The block is the body of a retractable locating pin unit: it closes an oval air cylinder, guides two 16 mm rods at x = ±15.5 and bolts to a weld fixture. In mm from its underside, the barrel's 60.3×31.8 oval neck enters 19.5, held by four M5 screws on 52×30.5, and the piston stops at 19; each rod takes a 22×3 seal, 20×25 and 22×10 bushes and a 24×4 scraper; the bracket's 40-high pad, centred at 51.5, has M8 screws on 55×25 and 8 mm dowels 55 apart; on the face x = 36.5 a flush 17.1×78.6×2.5 sensor plate, centred at 41, needs a 1 mm gasket gap, 5.2 mm coil noses at 28.5 and 66.8, M4 at 73.5 and two M5 35 apart at 20. It sees 6 bar through G1/8, 10 bar proof, 340 N sideways at the upper bushes, and spatter; 2,000 yearly.

Nearly every face carries a bore, thread or seat, so I mill the block from 6061-T6 bar, 71 × 48 × 82.5 mm over its front pad, and anodise it.

The oval pocket is 20 mm deep. It clears the barrel's neck by 0.1 mm all round and leaves 1 mm above the stopped piston. An O-ring groove in its wall seals the neck.

Above the roof each guide bore steps from 16.6 to 20, 20.2, 22 and 24 mm. Bushes and scraper therefore go in from the top against shoulders. The bush seats span 48 mm, and the space between them holds grease. The rod seal's groove sits just above the roof, so the bushes stay out of the pressure.

A 41 mm high, 4 mm deep recess takes the bracket's pad. The sensor bay is 3.5 mm deep: 2.5 for the plate and 1 for the gasket. Return air crosses in a 6 mm gallery and drops through a 5 mm riser.

The model, in CadQuery:

```python
"""Block."""

import math
import cadquery as cq

STROKE = 40
ROD_PITCH = 31
ROD_XS = (-ROD_PITCH / 2, ROD_PITCH / 2)
LEAD_IN = 0.3
BORE_L, BORE_W, BORE_END_R = 56, 27.5, 11
END_X = BORE_L / 2 - BORE_END_R
SIDE_R = (END_X**2 + (BORE_W / 2) ** 2 - BORE_END_R**2) / (BORE_W - 2 * BORE_END_R)
SIDE_Y = SIDE_R - BORE_W / 2
SIDE_ANGLE = math.atan2(END_X, SIDE_Y)
M4, M5, M8 = (4, 0.7, 3.3), (5, 0.8, 4.2), (8, 1.25, 6.8)
G18 = (9.728, 0.907, 8.8)  # G1/8 to ISO 228-1
DRILL_POINT = 140
GLAND_DEPTH = 1.15
GLAND_W = 2
CAP_H = 14.5
TIE_X = 52
TIE_Y = 30.5
TIE_POINTS = [(i * TIE_X / 2, j * TIE_Y / 2) for i, j in ((1, 1), (-1, 1), (-1, -1), (1, -1))]
SPIGOT_H = 1
BARREL_SHOWN = 31.5
NECK_WALL = 2.15
PISTON_T = 8.5
STOP_GAP = 1
BLOCK_Z = CAP_H + BARREL_SHOWN
SPIGOT_Z = CAP_H + SPIGOT_H
PISTON_Z = SPIGOT_Z + STOP_GAP
BLOCK_W, BLOCK_T, BLOCK_H = 71, 46, 82.5
SENSOR_X = 36.5
FAR_X = SENSOR_X - BLOCK_W
FRONT_PAD, FRONT_PAD_H = 2, 43
RECESS_Z, RECESS_H, RECESS_DEPTH = 51.5, 41, 4
MOUNT_X, MOUNT_PITCH, MOUNT_THREAD, MOUNT_DRILL = 55, 25, 10, 12  # four M8 for the fixture
DOWEL_D, DOWEL_DEPTH, DOWEL_DRILL_D, DOWEL_DRILL = 8, 10, 7.8, 11  # two 8 H7 holes for ISO 8734 dowels
MOUNT_POINTS = [(i * MOUNT_X / 2, RECESS_Z + j * MOUNT_PITCH / 2) for i, j in ((1, 1), (-1, 1), (-1, -1), (1, -1))]
DOWEL_POINTS = [(i * MOUNT_X / 2, RECESS_Z) for i in (-1, 1)]
PORT_Y, PORT_Z, PORT_SPOT_D, PORT_SPOT_DEPTH = -16.8, 38, 15, 0.7
PORT_THREAD, PORT_DRILL, GALLERY_D = 8, 10, 6
RISER_Y, RISER_D, RISER_TOP = -12.5, 5, 40.5
ROOF_Z = PISTON_Z + PISTON_T + STROKE + STOP_GAP - BLOCK_Z
POCKET_WALL, POCKET_RING_Z = 2.25, 14.5  # oval pocket for the barrel
TIE_THREAD, TIE_DRILL = 12, 14
ROD_CLEAR_D, CUP_GROOVE_D, CUP_GROOVE_W, CUP_LAND = 16.6, 22, 3.5, 1
LOWER_BUSH_D, LOWER_BUSH_L, LOWER_BUSH_Z, BUSH_WAY_D = 20, 25, 32, 20.2
UPPER_BUSH_D = 22
UPPER_BUSH_L = 10
SCRAPER_D = 24
SCRAPER_H = 4
SCRAPER_PROUD = 1.5
SCRAPER_Z = BLOCK_H + SCRAPER_PROUD - SCRAPER_H
UPPER_BUSH_Z = SCRAPER_Z - UPPER_BUSH_L
COIL_ZS, COIL_HOLE_D = (28.5, 66.8), 5.5  # one under each bush
BAY_W, BAY_Z, BAY_L, BAY_R = 17.5, 41, 79, 5
CARRIER_SCREW_Z, HEAD_Z, HEAD_SCREW_PITCH = 73.5, 20, 35
BAY_DEPTH, CARRIER_THREAD, HEAD_THREAD, HEAD_DRILL = 3.5, 8.5, 9.5, 12
HEAD_SCREW_XS = (-HEAD_SCREW_PITCH / 2, HEAD_SCREW_PITCH / 2)


def lean(depth, angle):
    """How far a drafted wall moves over a depth."""
    return depth * math.tan(math.radians(angle))


def oval_joint(grow):
    """Where an end arc meets a side arc, in the first quadrant."""
    r = BORE_END_R + grow
    return END_X + r * math.sin(SIDE_ANGLE), r * math.cos(SIDE_ANGLE)


def oval(grow=0, z=0):
    """The bore's outline, grown all round."""
    (x, y), a, b = oval_joint(grow), BORE_L / 2 + grow, BORE_W / 2 + grow
    return (
        cq.Workplane("XY", origin=(0, 0, z))
        .moveTo(x, -y)
        .threePointArc((a, 0), (x, y))
        .threePointArc((0, b), (-x, y))
        .threePointArc((-a, 0), (-x, -y))
        .threePointArc((0, -b), (x, -y))
        .close()
    )


def turned(points):
    """A solid of revolution about z through (radius, z) points."""
    return cq.Workplane("XZ").polyline(points).close().revolve(360, (0, 0, 0), (0, 1, 0))


def blind_hole(d, depth, drill_d, drill_depth, point=DRILL_POINT):
    """Cutter for a tapped or reamed blind hole with its lead-in and its drilled end, down from z = 0."""
    tip = drill_depth + lean(drill_d / 2, 90 - point / 2)
    return turned([(0, 0), (d / 2 + LEAD_IN, 0), (d / 2, -LEAD_IN), (d / 2, -depth), (drill_d / 2, -depth), (drill_d / 2, -drill_depth), (0, -tip)])


def tapped_hole(thread, depth, drill_depth, point=DRILL_POINT):
    return blind_hole(thread[0], depth, thread[2], drill_depth, point)


def placed(cutter, plane, points):
    """Copies of a cutter at points on a plane."""
    return cq.Workplane(plane).pushPoints(points).eachpoint(lambda loc: cutter.val().moved(loc), True)


def guide_bore():
    """Cutter for one rod's way: seal groove, two bush seats with the grease room between them, and the scraper's seat."""
    clear, cup, way = ROD_CLEAR_D / 2, CUP_GROOVE_D / 2, BUSH_WAY_D / 2
    low, up, seat = LOWER_BUSH_D / 2, UPPER_BUSH_D / 2, SCRAPER_D / 2
    groove, low_top = ROOF_Z + CUP_LAND, LOWER_BUSH_Z + LOWER_BUSH_L
    return turned([
        (0, ROOF_Z), (clear + LEAD_IN, ROOF_Z), (clear, ROOF_Z + LEAD_IN), (clear, groove), (cup, groove),
        (cup, groove + CUP_GROOVE_W), (clear, groove + CUP_GROOVE_W), (clear, LOWER_BUSH_Z), (low, LOWER_BUSH_Z),
        (low, low_top), (way, low_top + lean(way - low, 31)), (way, UPPER_BUSH_Z), (up, UPPER_BUSH_Z),
        (up, SCRAPER_Z - LEAD_IN), (up + LEAD_IN, SCRAPER_Z), (seat, SCRAPER_Z),
        (seat, BLOCK_H - LEAD_IN), (seat + LEAD_IN, BLOCK_H), (0, BLOCK_H)])


front, back = -BLOCK_T / 2, BLOCK_T / 2
underside = cq.Plane(origin=(0, 0, 0), xDir=(1, 0, 0), normal=(0, 0, -1))
sensor_side = cq.Plane(origin=(SENSOR_X, 0, 0), xDir=(0, 1, 0), normal=(1, 0, 0))
far_side = cq.Plane(origin=(FAR_X, 0, 0), xDir=(0, -1, 0), normal=(-1, 0, 0))
recess_floor = cq.Plane(origin=(0, back - RECESS_DEPTH, 0), xDir=(-1, 0, 0), normal=(0, 1, 0))
recess_low, recess_top = RECESS_Z - RECESS_H / 2, RECESS_Z + RECESS_H / 2
block = (
    cq.Workplane("YZ", origin=(FAR_X, 0, 0))
    .polyline([
        (front - FRONT_PAD, 0), (back, 0), (back, recess_low), (back - RECESS_DEPTH, recess_low),
        (back - RECESS_DEPTH, recess_top), (back, recess_top), (back, BLOCK_H), (front, BLOCK_H),
        (front, FRONT_PAD_H), (front - FRONT_PAD, FRONT_PAD_H)])
    .close()
    .extrude(BLOCK_W)
)

# Cylinder head: the barrel's pocket and O-ring groove, and the tie screws' threads
block = block.cut(oval(POCKET_WALL).extrude(ROOF_Z))
block = block.faces("<Z").edges("%CIRCLE").chamfer(LEAD_IN)
block = block.cut(oval(NECK_WALL + GLAND_DEPTH, POCKET_RING_Z).extrude(GLAND_W))
block = block.cut(placed(tapped_hole(M5, TIE_THREAD, TIE_DRILL), underside, TIE_POINTS))
block = block.cut(placed(guide_bore(), "XY", [(x, 0) for x in ROD_XS]))

# Return air: a port on each side, the gallery between them and the riser from the roof
for side, across in ((sensor_side, PORT_Y), (far_side, -PORT_Y)):
    block = block.cut(cq.Workplane(side).moveTo(across, PORT_Z).circle(PORT_SPOT_D / 2).extrude(-PORT_SPOT_DEPTH))
    block = block.cut(placed(tapped_hole(G18, PORT_THREAD, PORT_DRILL), side, [(across, PORT_Z, -PORT_SPOT_DEPTH)]))
block = block.cut(cq.Workplane(sensor_side).moveTo(PORT_Y, PORT_Z).circle(GALLERY_D / 2).extrude(-BLOCK_W))
depth = RISER_TOP - ROOF_Z
riser = turned([(0, 0), (RISER_D / 2, 0), (RISER_D / 2, depth), (0, depth + lean(RISER_D / 2, 90 - DRILL_POINT / 2))])
block = block.cut(riser.translate((0, RISER_Y, ROOF_Z)))

# Sensor bay, the coils' holes and the sensor's threads
bay = cq.Workplane(sensor_side).center(0, BAY_Z).rect(BAY_W, BAY_L).extrude(-BAY_DEPTH).edges("|X").fillet(BAY_R)
block = (
    block.cut(bay)
    .copyWorkplane(cq.Workplane(sensor_side))
    .pushPoints([(0, z, -BAY_DEPTH) for z in COIL_ZS])
    .cskHole(COIL_HOLE_D, COIL_HOLE_D + 2 * LEAD_IN, 90, SENSOR_X - BAY_DEPTH - ROD_XS[1])
    .copyWorkplane(cq.Workplane(sensor_side))
    .pushPoints([(0, CARRIER_SCREW_Z, -BAY_DEPTH)])
    .cskHole(M4[0], M4[0] + 2 * LEAD_IN, 90, CARRIER_THREAD)
)
block = block.cut(placed(tapped_hole(M5, HEAD_THREAD, HEAD_DRILL), sensor_side, [(y, HEAD_Z) for y in HEAD_SCREW_XS]))

# Fixture face
block = block.cut(placed(tapped_hole(M8, MOUNT_THREAD, MOUNT_DRILL), recess_floor, MOUNT_POINTS))
block = block.cut(placed(blind_hole(DOWEL_D, DOWEL_DEPTH, DOWEL_DRILL_D, DOWEL_DRILL), recess_floor, DOWEL_POINTS))

result = block
```
